A connector panel closes an opening that faces down from a cast robot base, and the joint must keep out dust and splashes to IP54. The panel measures 166 x 144 mm with 20 mm corners; the opening, on the same centre, is about 138 x 116 mm. Six steel spacers, 6 mm across and 2 mm high, stand round the screws and fix the gap between the two faces. From the centre they lie at (±55, ±65) and (±76, 0) mm. We want a seal that fills this gap, can be fitted from below, and keeps the spacers from falling out while the panel is offered up. It is opened only for repairs; 200 a year are needed.

The spacers set the squeeze, so the seal only has to be soft and a little too thick. I take closed-cell EPDM foam, 3 mm thick. In the 2 mm gap it is pressed by a third, and its closed cells don't soak up water.

It is cut in one piece on a steel-rule die, which is cheap and leaves no joint at the corners as a laid strip would. Outside it follows the panel. Inside it leaves 138 x 116 mm free, which gives a band 14 mm wide all round.

The screw line runs down the middle of that band. The six holes are 5.5 mm, half a millimetre smaller than the spacers, so the foam grips them during assembly. More than 4 mm of foam remain on either side of each hole.

The part in build123d (millimetres):

```python
"""Panel gasket."""

from math import radians, tan
from build123d import *

GASKET_T = 3
GASKET_HOLE = 5.5
BAY_ANGLE, BAY_AT, BAY_L, BAY_W = 270, (160, 4), 166, 144                 # the opening's angle and place in the robot base, which don't shape the gasket; the panel's length and width
BAY_RIM = 14
BAY_CORNER = 20
DRILL_POINT = 140
BAY = Rot(0, 0, BAY_ANGLE) * Pos(*BAY_AT, 0)
PANEL_HOLES = [*[(x, side * (BAY_W - BAY_RIM) / 2) for x in (-55, 55) for side in (-1, 1)], *[(end * (BAY_L - BAY_RIM) / 2, 0) for end in (-1, 1)]]


def half_section(*points):
    """The half section (r, z) of a round piece."""
    with BuildSketch(Plane.XZ) as section:
        Polygon(*points, align=None)
    return section.sketch


def rounded(length, width, r, plane):
    with BuildSketch(plane) as shape:
        RectangleRounded(length, width, r)
    return shape.sketch


def facing(point, normal):
    return Plane(point, z_dir=normal)


def spots(z, points, way=1):
    """Mouths of holes at height z, in a face that looks up (1) or down (-1)."""
    return [facing((x, y, z), (0, 0, way)) for x, y in points]


def bore(mouths, d, depth, lead=0, point=False):
    """Holes into the piece being built, with a lead-in chamfer and a drill's point if asked for."""
    r, tip = d / 2, point * d / 2 / tan(radians(DRILL_POINT / 2))
    mouth = [(r + lead, 0), (r, -lead)] if lead else [(r, 0)]
    tool = Solid.revolve(half_section((0, 0), *mouth, (r, -depth), (0, -depth - tip)).face(), 360, Axis.Z)
    add([m.location * tool for m in mouths], mode=Mode.SUBTRACT)


def bay_section(z, inset=0, place=BAY):
    return rounded(BAY_L - 2 * inset, BAY_W - 2 * inset, BAY_CORNER - inset, Plane(place * Pos(0, 0, z)))


with BuildPart() as gasket:
    extrude(bay_section(0, place=Pos()), GASKET_T)
    extrude(bay_section(0, BAY_RIM, Pos()), GASKET_T, mode=Mode.SUBTRACT)
    bore(spots(GASKET_T, PANEL_HOLES), GASKET_HOLE, GASKET_T)

result = gasket.part
```
